Behind a closing eyelid, a plush puppy needs a glossy, dark, fixed eye.

- Datum: centre of the eye on the lid's axis; z points forward.
- The lid is part of a hollow sphere with an inside radius of 18.8 mm. It turns about x through the datum and must never touch the eye.
- The face shows the eye through a round opening of radius 14.4 mm.
- Behind it stands a post, whose round cup of 5.8 mm has its floor at z = 4. A 2.6 mm thread-forming screw comes through a 2.9 mm hole in that floor and reaches z = 12.
- The lid's hubs, 6 mm across, begin 18.9 mm to either side of the datum.
- A child's thumb pushes straight in with 90 N.
- Two per puppy, 200,000 a year.

The lid sweeps a sphere, so the eye has to be a smaller sphere about the same centre. A radius of 18.5 mm leaves 0.3 mm all over, which looks like a real lid lying on an eye.

Only a cap is needed. I trim it at a radius of 17.3 mm, well outside the 14.4 mm that shows and short of the hubs at 18.9, and end it 5.5 mm in front of the axis. Black ABS from a polished cavity gives the gloss without paint, and the gate hides on the rim.

The wall is 3.3 mm. A 5.6 mm boss runs back from the middle to z = 4 and stands in the post's cup. The thumb's push therefore goes straight down the boss: 90 N on the 18 mm² ring round the screw hole is 5 MPa. The rim touches nothing.

The pilot is 2.1 mm across and runs 3.2 mm deeper than the screw, stopping at the wall's inside, z = 15.2.

The wall is so thick for the sake of the gloss. The boss meets it as a ring 1.95 mm thick, and behind a polished face that should be no more than about 60% of the wall, here 1.98 mm. A wall of 1.6 mm would allow only 1.0 mm, and a ring of twice that would leave a sink mark in the middle of the eye. The price is time in the mould: cooling goes with the square of the wall, so it takes about four times as long as at 1.6 mm.

The model, in CadQuery:

```python
"""Eye."""

import math
import cadquery as cq

EYE_WALL = 3.3  # so thick that the screw boss leaves no sink mark in the gloss
PIN_DRAFT = 0.6
PILOT = 2.1
BOSS = 5.6
EYE_R = 18.5
EYE_RIM = 17.3
EYE_FOOT = 4


def grown(root, tip, draft=PIN_DRAFT):
    return abs(tip - root) * math.tan(math.radians(draft))


def peg(d, root, tip):
    """A drafted round along z, d across at its tip."""
    return cq.Solid.makeCone(
        d / 2 + grown(root, tip), d / 2, abs(tip - root),
        cq.Vector(0, 0, root), cq.Vector(0, 0, tip - root),
    )


def pilot(d, mouth, end):
    """A cored hole for a thread-forming screw, with a lead-in."""
    lead_in = cq.Solid.makeCone(
        d / 2 + 0.4, d / 2 - 0.1, 0.5,
        cq.Vector(0, 0, mouth), cq.Vector(0, 0, end - mouth),
    )
    return peg(d + 0.06 - 2 * grown(mouth, end), mouth, end).fuse(lead_in)


rim = (
    cq.Workplane("XY", origin=(0, 0, math.sqrt(EYE_R ** 2 - EYE_RIM ** 2) - 1))
    .circle(EYE_RIM)
    .extrude(EYE_R)
)

eye = (
    cq.Workplane("XZ")
    .sphere(EYE_R)
    .cut(cq.Workplane("XZ").sphere(EYE_R - EYE_WALL))
    .intersect(rim)
    .union(cq.Workplane(obj=peg(BOSS, EYE_R - 1, EYE_FOOT)))
    .cut(cq.Workplane(obj=pilot(PILOT, EYE_FOOT, EYE_R - EYE_WALL)))
)

result = eye
```
